- Closes the front of a mains supply's case and keeps fingers out; V-0; 100,000 a year.
- Datums (mm): seam with the case, underside, centreline seen from the front. Up to 30 is free ahead of the seam.
- Case: 40 × 90 outside, walls 1.6. Side windows 4 high, 4.3-7.5 behind the seam, 21 and 69 up.
- Circuit board: 34 × 84.2, front face 1.6 ahead; must not come forward.
- Terminal screws, heads 3.8: six at 5.08 pitch, 83.3 up; three at 7.62 pitch, 6.7 up. Wires enter from above and below through windows 3.1 wide and 4 deep, centred 6.3 ahead and 2.4 inside the ends.
- Lamp: 3 diameter, 7.6 left, 65.4 up, tip 21.8 ahead.
- Trimmer shaft: 4 diameter, 9.5 left, 53.5 up, tip 19.4 ahead; turned by screwdriver.
- Label: 30.6 × 66.6, 0.25 thick, centred.

Flame rating and springy snaps point to PC-ABS V0, injection moulded with 1° of draft. The cap is 22 mm deep with a gently bowed front, from which the lamp's tip stands out 0.6 mm.

Tongues 2 mm long locate it inside the case. Four arms, 1.1 mm thick, carry barbs that spring 0.6 mm into the windows, so no screws are needed. The arms are short: about 4% strain if they bend evenly from the seam, more if the tongue holds their roots stiff, so the snap must be proved on first mouldings. Four posts end 0.2 mm ahead of the board and trap it.

Each wire entry is a funnel, 4.1 × 7.2 mm outside, closing towards the terminal's own 3.1 × 4 mm. That guides the strands and stops a finger. Screw holes are 4 mm. A collar behind the 4.8 mm trimmer hole surrounds the last 1.9 mm of the shaft, so the blade finds the slot. The label sits in a recess 0.35 mm deep, below the surface where hands rub.

The model, in FreeCAD:

```python
"""Front cap."""

import math

import FreeCAD as App
import Part
from FreeCAD import Vector

WIDTH = 40
HEIGHT = 90
CAP_DEPTH = 22
MID = HEIGHT / 2
EDGE_R = 1.5
INSIDE_R = 0.5
WALL = 1.6
CAP_WALL = 2
CAP_SIDE = 2.8
DRAFT, CAP_DRAFT = 0.5, 1
FIT, PLAY = 0.1, 0.2
WINDOW_Y, WINDOW_L, WINDOW_H, WINDOW_PITCH = 4.3, 3.2, 4, 48
TONGUE_L, ARM_W, BARB = 2, 7, 0.6
SHOULDER_Y, SHOULDER_DROP, BROW_Y, FRONT_R = 11, 1.2, 18.3, 260
SCREW_INSET, SCREW_HOLE = 6.7, 4
OUTPUT, INPUT = (6, 5.08), (3, 7.62)  # poles, pitch
ENTRY_Y, ENTRY_L, ENTRY_W = 6.3, 7.2, 4.1
LABEL_W = 30.6
LABEL_H = 66.6
LABEL_R = 2.5
LABEL_SUNK = 0.35
LED_AT, LED_HOLE = (-7.6, 65.4), 3.2
TRIMMER_AT, TRIMMER_HOLE, GUIDE_Y = (-9.5, 53.5), 4.8, 17.5
BOARD_T = 1.6
WIRE_W = 3.1
WIRE_H = 4


def row(count, pitch, centre=0):
    return [centre + (n - (count - 1) / 2) * pitch for n in range(count)]


def polygon(points):
    """A closed wire through the points."""
    return Part.makePolygon(points + points[:1])


def rectangle(x, y, z, width, height):
    """A wire at depth y, centred on (x, z)."""
    w, h = width / 2, height / 2
    return polygon([Vector(x + i * w, y, z + k * h) for i, k in ((-1, -1), (1, -1), (1, 1), (-1, 1))])


def tapered_block(x, y, z, width, height, depth, taper):
    """A block from y towards the front, narrowing by the taper on every side."""
    less = 2 * depth * math.tan(math.radians(taper))
    back = rectangle(x, y, z, width, height)
    front = rectangle(x, y - depth, z, width - less, height - less)
    return Part.makeLoft([back, front], True, True)


def rounded_block(x, y, width, height, depth, radius):
    """A block from y to y + depth, centred on (x, MID), with its edges along y rounded."""
    block = Part.makeBox(width, depth, height, Vector(x - width / 2, y, MID - height / 2))
    return block.makeFillet(radius, [e for e in block.Edges if e.BoundBox.YLength > depth / 2])


INPUT_AT = [(x, SCREW_INSET) for x in row(*INPUT)]
OUTPUT_AT = [(x, HEIGHT - SCREW_INSET) for x in row(*OUTPUT)]


def front_drum(inset):
    """All that lies more than inset behind the bowed front."""
    return Part.makeCylinder(FRONT_R - inset, 2 * WIDTH, Vector(-WIDTH, FRONT_R - CAP_DEPTH, MID), Vector(1, 0, 0))


def cap_form(inset=CAP_WALL, side=CAP_SIDE, radius=INSIDE_R):
    """The cap's hollow or, with no inset, its outside."""
    form = tapered_block(0, 0, MID, WIDTH - 2 * side, HEIGHT - 2 * inset, CAP_DEPTH + 1, CAP_DRAFT)
    slope = SHOULDER_DROP / (BROW_Y - SHOULDER_Y)
    shoulder = [(-y, inset + slope * (y - SHOULDER_Y + 1)) for y in (CAP_DEPTH + 1, 0)]
    outline = shoulder + [(y, HEIGHT - z) for y, z in reversed(shoulder)]
    profile = Part.Face(polygon([Vector(-WIDTH, y, z) for y, z in outline]))
    form = form.common(profile.extrude(Vector(2 * WIDTH, 0, 0)))
    form = form.common(front_drum(inset))
    return form.makeFillet(radius, [e for e in form.Edges if e.CenterOfMass.y < -1])


def label_patch(margin):
    """The label's outline, from the floor of its recess forward."""
    patch = rounded_block(
        0, -CAP_DEPTH - 1, LABEL_W + 2 * margin, LABEL_H + 2 * margin, CAP_DEPTH + 1, LABEL_R + margin
    )
    return patch.cut(front_drum(LABEL_SUNK))


def wire_entry():
    """A funnel from z = 0 up through the cap's wall to the terminal's window."""
    sections = []
    for z, (width, length) in ((0, (ENTRY_W, ENTRY_L)), (CAP_WALL + 0.3, (WIRE_W, WIRE_H))):
        w, l = width / 2, length / 2
        sections.append(polygon([
            Vector(-w, -ENTRY_Y - l, z),
            Vector(w, -ENTRY_Y - l, z),
            Vector(w, -ENTRY_Y + l, z),
            Vector(-w, -ENTRY_Y + l, z),
        ]))
    return Part.makeLoft(sections, True, True)


inner, outer = WIDTH / 2 - CAP_SIDE, WIDTH / 2 - WALL - FIT
catch, tip = WINDOW_Y + PLAY, WINDOW_Y + WINDOW_L - PLAY

# tongue, two snap arms and two stops for the front board
middle = (inner + outer) / 2
tongue = rounded_block(middle, 0, outer - inner, HEIGHT - 2 * (WALL + FIT), TONGUE_L, INSIDE_R - FIT)
snaps = []
for z in row(2, WINDOW_PITCH, MID):
    arm = Part.makeLoft([
        rectangle(middle, tip, z, outer - inner - FIT, ARM_W - 1),
        rectangle(middle, TONGUE_L, z, outer - inner, ARM_W),
    ], True, True)
    half = WINDOW_H / 2 - PLAY
    barb = Part.Face(polygon([
        Vector(outer - PLAY, catch, z - half),
        Vector(outer + FIT + BARB, catch, z - half),
        Vector(outer + FIT + BARB, catch + 0.5, z - half),
        Vector(outer - PLAY, tip, z - half),
    ])).extrude(Vector(0, 0, 2 * half))
    stop = tapered_block(
        inner - 0.5, -BOARD_T - PLAY, z, 2, 1.2, CAP_DEPTH - CAP_WALL - BOARD_T - PLAY, -DRAFT
    )
    snaps += [arm, barb, stop]
side = tongue.multiFuse(snaps).removeSplitter()

cap = cap_form(0, 0, EDGE_R).cut(cap_form())

# a collar aims the screwdriver at the trimmer
collar_l = CAP_DEPTH - GUIDE_Y - 1
collar_r = TRIMMER_HOLE / 2 + 1
collar = Part.makeCone(
    collar_r,
    collar_r + collar_l * math.tan(math.radians(CAP_DRAFT)),
    collar_l,
    Vector(TRIMMER_AT[0], -GUIDE_Y, TRIMMER_AT[1]),
    Vector(0, -1, 0),
)
cap = cap.fuse(collar).removeSplitter()
cap = cap.cut(label_patch(PLAY))
cap = cap.multiFuse([side, side.mirror(Vector(0, 0, 0), Vector(1, 0, 0))]).removeSplitter()

holes = [(at, SCREW_HOLE) for at in INPUT_AT + OUTPUT_AT]
holes += [(LED_AT, LED_HOLE), (TRIMMER_AT, TRIMMER_HOLE)]
for (x, z), diameter in holes:
    cap = cap.cut(Part.makeCylinder(diameter / 2, CAP_DEPTH, Vector(x, -SHOULDER_Y, z), Vector(0, -1, 0)))

entry = wire_entry()
top_entry = entry.rotated(Vector(0, 0, MID), Vector(0, 1, 0), 180)
for x in row(*OUTPUT):
    cap = cap.cut(top_entry.translated(Vector(x, 0, 0)))
for x in row(*INPUT):
    cap = cap.cut(entry.translated(Vector(x, 0, 0)))

result = cap
Part.show(result)
```
